- Closes the top of a gripper's lifting column, and connects the column to the screw that lifts it.
- Datum: middle of the column's top end. The column is 50 mm (x) by 80 mm (y), with M4 screw ports at (±19, ±34). Its bore is 41 mm wide, centred at x = -1.5 mm.
- Lift nut: axis at (27, 68), 10.2 mm barrel, flange on top (22 mm across, 3.5 mm thick), two M3 x 8 screws 8 mm either side along x.
- A corrugated conduit enters the column here through an M25 fitting. Its lock nut, inside, is 37 mm over the corners.
- The column slides on a fixed carriage that stands between x = 29 and 53 mm. This part must land on it to end the downward travel. Beyond x = 53 mm is a fixed plate, from which M4 screw heads stand out to x = 49 mm at y = 42 and 68 mm; this part passes them.
- The lift needs 25 N, and can pull with 100 N against its stop.
- Dry room, 15 to 30 °C; 200 per year.

A single flat plate can be lid, nut carrier and stop at once. It is milled from 6061-T6, 6 mm thick, and anodised black.

It overhangs the column on two sides. Toward the carriage it reaches x = 46 mm: about 17 mm lie over the carriage as a stop, and 7 mm stay free before the fixed plate, 3 mm before its screw heads. Toward the lift screw it reaches y = 82 mm, to hold the nut's flange. A slanted edge leaves out the corner that carries nothing.

At the stop, 100 N act 28 mm outside the column's wall. The plate is about 70 mm wide there: 100 x 28 / (70 x 6² / 6) = 7 MPa. The thickness also gives the nut's M3 screws 4.5 mm of thread.

The conduit's 25.5 mm hole is centred on the column's bore, not on its outside. That leaves the lock nut 2 mm to each wall.

The part in build123d (millimetres):

```python
"""Column cap. The datum, the middle of the column's top end, lies at (-128, 0, 780) here."""

from build123d import *

X, Y, Z = Vector(1, 0, 0), Vector(0, 1, 0), Vector(0, 0, 1)
CUT = Mode.SUBTRACT
SIDES = (-1, 1)
PITCH = {2: 0.4, 2.5: 0.45, 3: 0.5, 4: 0.7, 5: 0.8, 6: 1, 6.35: 0.907, 8: 1.25}
CLEAR = {2: 2.4, 2.5: 2.9, 3: 3.4, 4: 4.5, 5: 5.5, 6: 6.6}
NUT = {5: (18, 3, 8, 8, 6.5, 2.5), 8: (22, 3.5, 10.2, 10, 8, 3), 12: (32, 5, 16, 14, 12, 4)}  # flange, its thickness, barrel, its length, screw radius, screw
BLOCK_H = 28
LEFT_X = -44
CONDUIT_THREAD = 25
SADDLE_T = 3
SADDLE_X = LEFT_X - BLOCK_H - SADDLE_T
COLUMN_X = (SADDLE_X - BLOCK_H - 50, SADDLE_X - BLOCK_H)
COLUMN_W = 80
COLUMN_TOP = 780
COLUMN_BOLTS = [(x, s * (COLUMN_W / 2 - 6)) for x in (COLUMN_X[0] + 6, COLUMN_X[1] - 6) for s in SIDES]
LIFT_SCREW = (-101, 68)
CAP_T = 6
CAP_CONDUIT = (sum(COLUMN_X) / 2 - 1.5, 0)


def on_z(z, points):
    return [Vector(x, y, z) for x, y in points]


def about(centre, offsets):
    return [(centre[0] + a, centre[1] + b) for a, b in offsets]


def pair(radius, upright=False):
    return [(0, s * radius) if upright else (s * radius, 0) for s in SIDES]


def across(axis, at):
    """The sketch plane square to an axis: (y, z), (x, z) or (x, y)."""
    return Plane.YZ.offset(at) if axis == X else Plane.XZ.offset(-at) if axis == Y else Plane.XY.offset(at)


def prism(axis, span, corners, mode=Mode.ADD):
    """An outline extruded along an axis; a third number rounds that corner."""
    with BuildSketch(across(axis, span[0])) as outline:
        Polygon(*[c[:2] for c in corners], align=None)
        for u, v, radius in (c for c in corners if len(c) == 3):
            fillet(outline.vertices().sort_by_distance((u, v, 0))[0], radius)
    extrude(outline.sketch, span[1] - span[0], dir=axis, mode=mode)


def rounds(points, way, d, length, mode=CUT):
    """Cylinders that start on a face whose normal is way, and run into it."""
    with Locations(*[Plane(p, z_dir=way) for p in points]):
        Cylinder(d / 2, length, align=(Align.CENTER, Align.CENTER, Align.MAX), mode=mode)


def drill(points, way, d, depth, sink=0, flat=False):
    """A plain hole; flat asks the shop for a flat floor."""
    rounds(points, way, d, depth)
    if sink:
        with Locations(*[Plane(p, z_dir=way) for p in points]):
            Cone(d / 2, sink / 2, (sink - d) / 2, align=(Align.CENTER, Align.CENTER, Align.MAX), mode=CUT)


def tap(points, way, d, depth, floor=0, pitch=0):
    """A thread, coarse unless a pitch is given, and the core hole under it: three pitches more, or down to a flat floor."""
    rounds(points, way, d, depth)
    rounds(points, way, core(d, pitch), floor or depth + 3 * (pitch or PITCH[d]))


def core(d, pitch=0):
    return round((d - (pitch or PITCH[d])) * 20) / 20


def nut_seat(place, at, centre, way, d, thickness, upright=False):
    drill(place(at, [centre]), way, NUT[d][2] + 0.25, thickness)
    tap(place(at, about(centre, pair(NUT[d][4], upright))), way, NUT[d][5], thickness)


left, right, top = COLUMN_X[0], SADDLE_X - 7, COLUMN_TOP + CAP_T
with BuildPart() as cap:
    prism(Z, (COLUMN_TOP, top), [(left, -COLUMN_W / 2, 3), (right, -COLUMN_W / 2, 3), (right, LIFT_SCREW[1] + 14, 6), (LIFT_SCREW[0] - 16, LIFT_SCREW[1] + 14, 6), (left, COLUMN_W / 2, 3)])
    drill(on_z(top, COLUMN_BOLTS), Z, CLEAR[4], CAP_T)
    drill(on_z(top, [CAP_CONDUIT]), Z, CONDUIT_THREAD + 0.5, CAP_T)
    nut_seat(on_z, top, LIFT_SCREW, Z, 8, CAP_T)

result = cap.part
```
